- Keeps scale dust and oil mist out of the open end of a robot arm's elbow hub, where bolt heads and grease nipples lie.
- Comes off whenever the joint is greased.
- Hub, measured from its axis: opening 245 mm across, and a flat rim round it out to 320 mm, with six M5 threads, 10 mm deep, on a 268 mm circle, the first on the arm's front-to-rear line.
- Load: a fitter's hand, 100 N in the middle. No pressure inside.
- 400 pieces a year.

Nothing here needs more than a flat disc. I make it 290 mm across, which laps the opening by 22 mm all round and leaves 11 mm from each screw's centre to the edge.

With 2 mm steel sheet, resting on the edge of the opening, a hand's 100 N bends the middle by about 0.5 mm. That springs back, and the bolt heads lie far deeper. Six 5.5 mm holes fit the M5 threads; equal spacing lets the disc go on in any of six positions.

It is laser-cut from DC01, tumbled to take the sharpness off the edges that a fitter handles, and powder-coated.

The model, in CadQuery:

```python
"""Elbow cover."""

import cadquery as cq

CLEAR = {3: 3.4, 4: 4.5, 5: 5.5, 6: 6.6, 8: 9, 10: 11, 12: 13.5, 16: 17.5, 20: 22}

HUB_COVERS = {"shoulder": (412, 392), "elbow": (290, 268)}  # across, screw circle
COVER_GAUGE = 2


def hub_cover(d, screw_circle):
    return (
        cq.Workplane("XY")
        .circle(d / 2)
        .polarArray(screw_circle / 2, 0, 360, 6)
        .circle(CLEAR[5] / 2)
        .extrude(COVER_GAUGE)
    )


result = hub_cover(*HUB_COVERS["elbow"])
```
